Design the rudder of a 2.2 kg model glider. Each gram here costs three in the nose, so lightness comes first.

- Hinge axis: through x 1118, z 141 (mm, x aft, z up), its top leaning aft by 17.7°. Distances below run up this axis from that point.
- The fin ends 0.6 ahead of the axis, is 13 thick at the bottom and 4 at the top, z 336.
- Swing: 25° each way.
- Hinges at 40 and 162: T-shaped nylon leaves 1.6 thick, 10 deep, with a 12 wide bar.
- Control horn on the right side at −20, base 14 × 13, clamped through to a backplate. The servo can twist the rudder with 165 N·mm at full left, 205 in the middle and 320 at full right.
- The elevator's halves are joined across the axis and need free room from −8 to 14, to 15 behind it.
- The tail wheel's 2.5 mm steel leg steers with the rudder. It enters from below, along the hinge axis, and turns 14 aft at z 109.5. The nylon fork that guides it is 7.5 wide and reaches up to z 106 and 3 behind the axis.

4,000 are needed a year.

At this distance from the balance point I want the lightest foam that still holds the fittings: EPO at 45 g/l. A solid rudder of about 0.11 litre then weighs 5 g, so hollowing it would gain little.

The front is a V with 20° flanks. At full swing its corner comes just to the hinge axis, and the fin's side ends 1.6 mm ahead of it. The trailing edge is 3.2 mm thick, as a sharp one would tear.

The horn and its backplate sit in recesses with 4.5 mm of foam between them. They clamp the foam over their whole faces, and the screws do not pull on it singly. A rounded notch 15 mm deep clears the elevator.

T-slots take the hinge leaves, and a groove takes the steel leg. All of these open to the right side, so the mould needs no slides. The leg's grip in such light foam is the weak point and needs a twist test, both ways. A jammed tail wheel can put the servo's 320 N·mm on it, and the foam holds the leg only from 4 mm behind the axis. With a turn of 14 mm that would make 320 / (2.5 × 90) = 1.4 MPa, and this foam crushes at about 0.3. So the groove is 40 mm long, which brings the pressure down to 320 / (2.5 × 792) = 0.16 MPa. Toward the groove's open side the glue holds the leg, and must cover it; the groove's two walls then bear 320 / (2 × 2.5 × 792) = 0.08 MPa in shear. The leg passes between the corners of the horn and the backplate. Straight aft, its groove would leave only 0.2 mm of foam before the backplate, so it leans 3° toward the horn, which leaves 1 mm; the wheel stays in line. The horn covers the groove there, so it goes on after the leg. I ask the leg's designer to lengthen its turn from 14 to 40 mm, with the same lean. That adds 1 g of steel, and so 3 g in the nose.

CAD program (CadQuery, mm):

```python
"""Rudder."""

import math
import cadquery as cq

EDGE = 3.2
GLUE = 0.05
TAIL_Z = 141
RUDDER_X, RUDDER_RAKE = 1118, 17.7  # the hinge line, where it passes the tailplane
RUDDER = [(105, 1184, 10), (109, 1191, 12), (118, 1195, 13), (180, 1194, 13), (225, 1199, 12.5), (280, 1215, 11.5), (308, 1226, 11), (325, 1230, 9.5), (333, 1226, 7), (336, 1219, 4)]
HINGE_GAP = 0.6
NOSE_BEVEL = 20
LEAF_L = 10
LEAF_BAR = 12
LEAF_T = 1.6
LEAF_TOP = 0.8
NOTCH_W = 8.6
RUDDER_HINGES = (40, 162)
RUDDER_HORN = -20
HORN_SEAT = -3
HORN_WEB = 4.5
HORN_X = 15
HORN_BASE = (14, 13)
HORN_POSTS = (7.4, 7.4)
POST_D = 4.6
RUDDER_NOTCH = (15, -8, 14)
TILLER_Z = 109.5
TILLER_L = 40  # in 14, the foam would crush if the tail wheel jams
TILLER_LEAN = 3  # degrees toward the horn, clear of the backplate
LEG_D = 2.5


def sin(degrees):
    return math.sin(math.radians(degrees))


def cos(degrees):
    return math.cos(math.radians(degrees))


def tan(degrees):
    return math.tan(math.radians(degrees))


def eased(rows, at):
    """The row at that station, on curves that pass through the given rows and never overshoot them."""
    k = max(0, min(sum(r[0] <= at for r in rows), len(rows) - 1) - 1)
    rates = [[(v - u) / (b[0] - a[0]) for u, v in zip(a, b)] for a, b in zip(rows, rows[1:])]
    slopes = [[2 * p * q / (p + q) if p * q > 0 else 0 for p, q in zip(rates[max(i - 1, 0)], rates[min(i, len(rates) - 1)])] for i in (k, k + 1)]
    h = rows[k + 1][0] - rows[k][0]
    t = (at - rows[k][0]) / h
    return [(1 + 2 * t) * (1 - t) ** 2 * a + t * (1 - t) ** 2 * h * p + t * t * (3 - 2 * t) * b + t * t * (t - 1) * h * q for a, b, p, q in zip(rows[k], rows[k + 1], *slopes)]


def wedge(x0, x1, y0, y1, z0, z1, draft=1.0):
    """A block that narrows from z0 to z1."""
    d = abs(z1 - z0) * tan(draft)
    ends = [
        cq.Wire.makePolygon([(x0 + e, y0 + e, z), (x1 - e, y0 + e, z), (x1 - e, y1 - e, z), (x0 + e, y1 - e, z)], close=True)
        for z, e in ((z0, 0), (z1, d))
    ]
    return cq.Solid.makeLoft(ends, True)


def rudder_x(z):
    return RUDDER_X + (z - TAIL_Z) * tan(RUDDER_RAKE)


def rudder_skin():
    levels = []
    for z, rear, thick in (eased(RUDDER, z) for z in (105, 107, 111, 118, 130, 150, 180, 215, 250, 280, 300, 314, 324, 330, 334, 336)):
        nose = rudder_x(z) + HINGE_GAP
        side = [(nose, 0.5), (nose + thick / 2 * tan(NOSE_BEVEL), thick / 2), (rear, EDGE / 2)]
        points = [(x, h, z) for x, h in side] + [(x, -h, z) for x, h in side[::-1]]
        levels.append(cq.Wire.makePolygon(points, close=True))
    return cq.Workplane(obj=cq.Solid.makeLoft(levels))


RUDDER_LINE = cq.Plane((RUDDER_X, 0, TAIL_Z), (cos(RUDDER_RAKE), 0, -sin(RUDDER_RAKE)), (0, -1, 0))


def leaf_slots(places):
    """T-slots for hinge leaves, open to the horn's side, and notches for their knuckles."""
    top, t, slots = LEAF_TOP + GLUE, LEAF_T / 2 + GLUE, []
    for y in places:
        notch = wedge(-3, 2.7, y - NOTCH_W / 2, y + NOTCH_W / 2, 16, -12, -0.6)
        stem = wedge(0, LEAF_L - 0.5, y - t, y + t, top, -12, -0.6)
        bar = wedge(LEAF_L - 2 * t + GLUE, LEAF_L + GLUE, y - LEAF_BAR / 2 - GLUE, y + LEAF_BAR / 2 + GLUE, top, -12, -0.6)
        slots.append(notch.fuse(stem, bar).clean())
    return slots


def horn_seat(y, z0, z1):
    half_x, half_y = (size / 2 + 0.3 for size in HORN_BASE)
    return wedge(HORN_X - half_x, HORN_X + half_x, y - half_y, y + half_y, z0, z1, -2)


def horn_holes(y):
    """Holes for the two posts that take the horn's screws."""
    top = HORN_SEAT + HORN_WEB
    depth, r = top + 12, (POST_D + 0.2) / 2
    return [
        cq.Solid.makeCone(r, r + depth * tan(1), depth, cq.Vector(HORN_X + a * HORN_POSTS[0] / 2, y + a * HORN_POSTS[1] / 2, top), cq.Vector(0, 0, -1))
        for a in (-1, 1)
    ]


def notch_outline(z):
    """The hinge line's notch, which widens by 2 degrees to both sides."""
    deep, low, high = RUDDER_NOTCH
    e = abs(z) * tan(2)
    outline = cq.Sketch().rect(2 * (deep + e), high - low + 4 + 2 * e).vertices().fillet(6 + e)
    return outline.moved(cq.Location(cq.Vector(0, (low + high) / 2, z)))


FIN_SIDE = cq.Plane((0, 0, 0), (1, 0, 0), (0, -1, 0))  # its y is up, and its z points left

line, fin = cq.Location(RUDDER_LINE), cq.Location(FIN_SIDE)

body = rudder_skin()
for z in (9, -9):
    body = body.cut(cq.Workplane(RUDDER_LINE).placeSketch(notch_outline(0), notch_outline(z)).loft())
body = body.cut(cq.Workplane(obj=horn_seat(RUDDER_HORN, HORN_SEAT + HORN_WEB, 12).moved(line)))

r, x = LEG_D / 2 + GLUE, rudder_x(TILLER_Z)
turn = fin * cq.Location(cq.Vector(x, TILLER_Z, 0), cq.Vector(0, 1, 0), TILLER_LEAN)
# The groove leans with the leg, but its end follows the mould's draw
leg = wedge(-9, TILLER_L + 9, -r, r, r, -15, -0.6).moved(turn)
reach = wedge(x - 6, x + TILLER_L + 0.3, TILLER_Z - 9, TILLER_Z + 9, 9, -12, -0.6).moved(fin)
groove = [
    leg.intersect(reach),
    wedge(x - 6, x + 4, RUDDER[0][0] - 1, TILLER_Z + r, 12, -12, -0.6).moved(fin),
    wedge(x - 6, x + 20, TILLER_Z, TILLER_Z + 5.5, HORN_SEAT, -12, -0.6).moved(fin),  # opens it to the horn's seat
]
fittings = [*leaf_slots(RUDDER_HINGES), horn_seat(RUDDER_HORN, HORN_SEAT, -12), *horn_holes(RUDDER_HORN)]
pockets = groove + [s.moved(line) for s in fittings]

result = body.cut(cq.Workplane().newObject(pockets))
```
